A sprung drive wheel needs a lever that takes the spring's force to the axle clamp. Origin: middle of the clamp's top face, y to the rear.

The clamp is 26 x 50 mm (x, y) with four M6 on 14 x 34. At y = 55 a fixed 10 mm rod stands upright. Round it sits a coil spring, 36 mm outside, which presses down with 53 N. Rubber buffers of 24 mm diameter on the same rod, above and below, end the travel. Clamp and lever swing about a pivot at y = -135, 56 mm below the origin, by 4.7 degrees down and 1.7 up.

If the robot leans on one wheel, spring and upper buffer press with 350 N together. The tyre turns 26.5 mm to one side of the middle. Two per robot, so 2,000 a year; indoor dust and damp from cleaning.

This is a short cantilever, and a flat 6 mm steel plate carries it: laser-cut S235, zinc plated. It is 42 mm wide, which leaves 5.5 mm to the tyre, and ends in a half round about the rod.

The spring would wander on a plain face, so a seat 37 mm across is milled 1.5 mm deep. That leaves 4.5 mm. At the seat's edge 350 N x 18.5 mm = 6.5 N m act on 142 mm3, or 46 MPa.

The rod stands still while the plate swings about a pivot that lies lower, so the hole moves about 4 mm along y at full droop. It is a slot 21 x 11.5 mm, which gives 5.5 mm each way. On both sides of it enough face remains for the buffers.

Four 6.6 mm holes match the clamp, so the clamp's own screws hold the plate too.

The model, in build123d:

```python
"""Spring tongue. It lies on the axle's clamp, seats the spring, and works between the two buffers.

Heights count from the floor: the clamp's top face, where the brief has its origin, is at z = 97.
"""

from math import copysign, radians, tan
from build123d import *

WALL = 3
CLEAR = {2.2: 2.4, 2.5: 2.9, 2.9: 3.4, 3: 3.4, 4: 4.5, 5: 5.5, 6: 6.6}  # ISO 273 holes
CHASSIS_Z = 64
CHASSIS_T = 6
FLOOR = CHASSIS_Z + CHASSIS_T
SKIRT_FRONT_FIX = [(s * x, y, z) for x, y, z in ((105, -205, 236), (35, -145, 656)) for s in (-1, 1)]
SKIRT_REAR_FIX = [(s * x, y, z) for x, y, z in ((105, 205, 186), (45, 110, 684)) for s in (-1, 1)]
RAIL_Y = 52
SCREEN_DEPTH = 30
CHEEK_Y = 42
NOD_Z = 1340
UPPER_ARM = 266
UPPER_PARTING, FORE_PARTING = (186, 12), (211, -5)  # from the robot's middle at the joint, and the slant
SPINE_T = 6
WHEEL_D = 140
AXLE_FLAT = 7
AXLE_Z = WHEEL_D / 2
CLAMP, CLAMP_HOLES, CAP_H, SEAT_H, CLAMP_GAP = (26, 50), (14, 34), 25, 20, 1  # its four M6 are tightened to 4 N m
CAP_Z, TONGUE_Z = AXLE_Z + AXLE_FLAT - CLAMP_GAP - CAP_H, AXLE_Z + AXLE_FLAT + SEAT_H
SWING_BAR = (30, 20)
PIVOT_Z = CAP_Z - SWING_BAR[1] / 2
PIVOT_W = 44
PIVOT_T = 4
TONGUE_W, TONGUE_T, ROD_SLOT, SPRING_SEAT = 42, 6, (21, 11.5), (37, 1.5)
SPRING_Y = 55
SPRING_Z = TONGUE_Z + TONGUE_T - SPRING_SEAT[1]
BATTERY = (134, 210, 84)
TRAY_T = 2
PAD_T = 2
LIDAR_Z = 92
DECK_Z = 168
DECK_T = 2
DECK = DECK_Z + DECK_T
HEM_DROP = 30
TUBE = 20
POSTS = (150, 80)
FOOT_T = 4
FRAME_TOP = 1077
WAIST_Z = 700
BEAM_X = 130
BEAM_T = 5
BRIDGE_Z, BRIDGE_T, BRIDGE_BOLT_Z = 1203, 3, 1182  # the bridge closes the beam's two ears to a box
SHAFT = (96, 189.5)
ELBOW = (211.5, 234.5)
SLIDER_T = 2
SPINDLE = (1172, 1297)
YOKE_X = 32
CHEEK_X = 41
Z = Vector(0, 0, 1)
CUT = Mode.SUBTRACT


def corners(a, b):
    return [(i * a / 2, j * b / 2) for j in (-1, 1) for i in (-1, 1)]


def on(points, z):
    return [(x, y, z) for x, y in points]


def peg(point, way, d, length, draft=0):
    """A round feature that starts at point with diameter d and widens by its draft."""
    plane = Plane(point, z_dir=way)
    if draft:
        return Solid.make_cone(d / 2, d / 2 + length * tan(radians(draft)), length, plane)
    return Solid.make_cylinder(d / 2, length, plane)


def holes(points, way, d, depth):
    """Feature: holes in the piece that is being built."""
    add([peg(p, way, d, depth) for p in points], mode=CUT)


def parting_at(parting, x):
    return parting[0] + x * tan(radians(parting[1]))


def channel(half, floor, tips):
    return [(-half, tips), (-half, floor), (half, floor), (half, tips)]


def hat(half, top, feet, toes):
    return [(-toes, feet), *channel(half, top, feet), (toes, feet)]


def flanged(floor, front, rear):
    """A plate 2 thick whose flanges reach 10 past a front and a rear screw."""
    a, b = ([(y - copysign(1, y), z + copysign(10, z - floor)), (y - copysign(1, y), floor)] for _, y, z in (front, rear))
    return a + b[::-1]


def slanted(parting, z):
    """Where a limb's parting reaches z."""
    return ((z - parting[0]) / tan(radians(parting[1])), z)


UPPER_FLATS, FORE_FLAT = (SHAFT[1] + SPINE_T / 2, ELBOW[1] + SPINE_T / 2), ELBOW[0] - SPINE_T / 2
BATTERY_TOP, EAR_X = CHASSIS_Z + BATTERY[2], BEAM_X - BEAM_T
SHEETS = {
    "chassis": (Plane.XZ, [(-300, FLOOR - CHASSIS_T / 2), (300, FLOOR - CHASSIS_T / 2)], CHASSIS_T, 0),
    "pivot_bracket": (Plane.XZ, channel((PIVOT_W - PIVOT_T) / 2, CHASSIS_Z - PIVOT_T / 2, PIVOT_Z - 11), PIVOT_T, PIVOT_T),
    "spring_tongue": (Plane.XZ, [(x, TONGUE_Z + TONGUE_T / 2) for x in (-50, 50)], TONGUE_T, 0),
    "battery_tray": (Plane.YZ, channel(BATTERY[1] / 2 + 2, CHASSIS_Z - 1, FLOOR + 14), TRAY_T, 2),
    "battery_strap": (Plane.XZ, hat(BATTERY[0] / 2 + 1.5, BATTERY_TOP + PAD_T + 1, FLOOR + 1, 92), 2, 2),
    "lidar_bracket": (Plane.XZ, hat(44, LIDAR_Z - 1, FLOOR + 1, 64), 2, 2),
    "deck": (Plane.YZ, flanged(DECK - 1, SKIRT_FRONT_FIX[0], SKIRT_REAR_FIX[0]), DECK_T, 2),
    "hem_ring": (Plane.XZ, [(x, DECK_Z - HEM_DROP - WALL / 2) for x in (-300, 300)], WALL, 0),
    "frame_foot": (Plane.XZ, [(x, DECK + FOOT_T / 2) for x in (-150, 150)], FOOT_T, 0),
    "frame_top": (Plane.XZ, [(x, FRAME_TOP - FOOT_T / 2) for x in (-150, 150)], FOOT_T, 0),
    "waist_plate": (Plane.YZ, flanged(WAIST_Z - 1, SKIRT_FRONT_FIX[2], SKIRT_REAR_FIX[2]), 2, 2),
    "shell_rail": (Plane.XZ, [(-150, 1), (150, 1)], 2, 0),
    "computer_plate": (Plane.XY, [(-150, RAIL_Y - 1), (150, RAIL_Y - 1)], 2, 0),
    "screen_bracket": (Plane.XZ, channel((POSTS[0] - TUBE) / 2 - 1, -SCREEN_DEPTH - 1, -152), 2, 2),
    "shoulder_beam": (Plane.XZ, channel(BEAM_X - BEAM_T / 2, FRAME_TOP + BEAM_T / 2, BRIDGE_BOLT_Z + 10), BEAM_T, BEAM_T),
    "neck_bridge": (Plane.XZ, channel(EAR_X - BRIDGE_T / 2, BRIDGE_Z - BRIDGE_T / 2, BRIDGE_BOLT_Z - 10), BRIDGE_T, BRIDGE_T),
    "servo_plate": (Plane.XZ, [(x, BRIDGE_Z + SLIDER_T / 2) for x in (-150, 150)], SLIDER_T, 0),
    "upper_arm_spine": (Plane.XZ, [(-30, UPPER_FLATS[0]), *(slanted(UPPER_PARTING, z) for z in UPPER_FLATS),
                                   (UPPER_ARM + 30, UPPER_FLATS[1])], SPINE_T, 9),
    "forearm_spine": (Plane.XZ, [(-30, FORE_FLAT), slanted(FORE_PARTING, FORE_FLAT), (234, parting_at(FORE_PARTING, 234))], SPINE_T, 9),
    "neck_yoke": (Plane.XZ, channel(YOKE_X + 1.5, SPINDLE[1] + 1.5, NOD_Z + 19), 3, 4),
    "head_cheek": (Plane.XY, [(x, y) for y, x in channel(CHEEK_Y - 1, CHEEK_X - 1, 61)], 2, 2),
    "face_plate": (Plane.XY, [(-150, -CHEEK_Y - 1), (150, -CHEEK_Y - 1)], 2, 0),
}


def folded(name, width=600):
    """Feature: the sheet of that name, bent along its middle line."""
    plane, line, thick, radius = SHEETS[name]
    points = [Vector(p) for p in line]
    normals = [Z.cross(b - a).normalized() for a, b in zip(points, points[1:])]
    mitres = [(a + b) / (1 + a.dot(b)) for a, b in zip([normals[0], *normals], [*normals, normals[-1]])]
    sides = {s: [p + m * (s * thick / 2) for p, m in zip(points, mitres)] for s in (1, -1)}
    with BuildSketch(plane) as profile:
        with BuildLine():
            for s, side in sides.items():
                radii = [radius + thick * (s * a.cross(b).Z < 0) for a, b in zip(normals, normals[1:])]
                FilletPolyline(side, radius=radii) if radii else Line(side)
            for end in (0, -1):
                Line(sides[1][end], sides[-1][end])
        make_face()
    extrude(profile.sketch, width / 2, both=True)


def trim():
    """Feature: cuts the sheet to the sketch just drawn."""
    extrude(amount=1600, both=True, mode=Mode.INTERSECT)


with BuildPart() as plate:
    folded("spring_tongue")
    with BuildSketch() as outline:
        with Locations((0, SPRING_Y)):
            Circle(TONGUE_W / 2)
            Rectangle(TONGUE_W, SPRING_Y + CLAMP[1] / 2 + 2, align=(Align.CENTER, Align.MAX))
            SlotOverall(*ROD_SLOT, rotation=90, mode=CUT)
        fillet(outline.vertices().group_by(Axis.Y)[0], 3)
    trim()
    holes(on(corners(*CLAMP_HOLES), TONGUE_Z), Z, CLEAR[6], TONGUE_T)
    holes([(0, SPRING_Y, SPRING_Z)], Z, *SPRING_SEAT)

result = plate.part
```
